Between two level panels of a clear storage case, this upright wall parts neighbouring boats and props the panel above. Take the upper rear corner of its space as datum. The panels hold it in grooves 4.9 mm wide, whose floors are 131.5 mm apart. A like groove in the back panel takes its rear edge, and a label strip 15.5 mm high crosses in front at the top, its bonding face 182.8 mm forward of the rear groove's floor. A triangular rod runs across the datum corner; its open face slopes at 45° and meets the upper and rear edges 7.4 mm from the corner. It should be able to carry the whole row's load alone, 375 N downward. It must drain static charge and stand isopropyl alcohol, and 1,200 are needed a year.

A thin wall under end load can buckle, so I check that first. In 4.5 mm PVC, 182.8 mm deep and 129.5 mm high between the panels, the limit is π² × 3,000 × 1,388 / 129.5² = 2,450 N, over six times the load. That thickness also leaves 0.2 mm at each flank of the grooves for cement.

The material is clear PVC sheet with dissipative faces. Only the cut edges are bonded, and they are bare PVC, so neither face needs any routing. The cement in the grooves insulates, though, so the faces can't drain by themselves. Once the case is cemented, the bare front edge must be coated with dissipative lacquer, lapping onto both faces and running across the cement onto the panel below, which leads to ground.

The outline is a rectangle of 182.8 × 131.5 mm with the upper rear corner clipped by 7.6 mm at 45°. That clears the rod's sloping face by 0.14 mm, which cement fills, and the wall still seats to full depth in its grooves. A square notch would leave a hole beside the rod and an inside corner with the cutter's radius.

With 1,200 a year, one set-up on a router with outside corners only keeps the work short. The height must be held closely, because errors add up over stacked rows.

CAD program (CadQuery, mm):

```python
"""Divider. The upper rear corner is clipped to sit on the corner rod.

The origin is the middle of one face, not the datum corner; the rear edge is at -X and the upper edge at +Y.
"""

import cadquery as cq

CUBBY = 129.5  # inside width and height; the label strip lowers the entry to 115
DEPTH = 190.5  # takes a 25-slot boat, 143 long
SHEET = 4.5  # bought within 0.2
ROD_LEG = 6  # triangular rod
DADO_DEPTH = 1
LAND_DEPTH = 0.3
PLAY = 0.2  # at each flank; the cement fills it flush
SEAT = SHEET - DADO_DEPTH  # sheet left under a dado
LAND_SEAT = SHEET - LAND_DEPTH  # and under a land
STEP = DADO_DEPTH - LAND_DEPTH
PANEL_DEPTH = DEPTH - SEAT
DIVIDER_HEIGHT = CUBBY + 2 * DADO_DEPTH
DIVIDER_DEPTH = PANEL_DEPTH - LAND_SEAT  # ends behind the label strip
ROD_LAND = STEP + ROD_LEG + PLAY
ROD_CLIP = STEP + ROD_LAND  # the corner that a rod takes of a divider or side

# One row high, and housed in the back and the panels above and below
divider = (
    cq.Workplane("XY")
    .rect(DIVIDER_DEPTH, DIVIDER_HEIGHT)
    .extrude(-SHEET)
    .edges("|Z and <X and >Y")
    .chamfer(ROD_CLIP)
)

result = divider
```
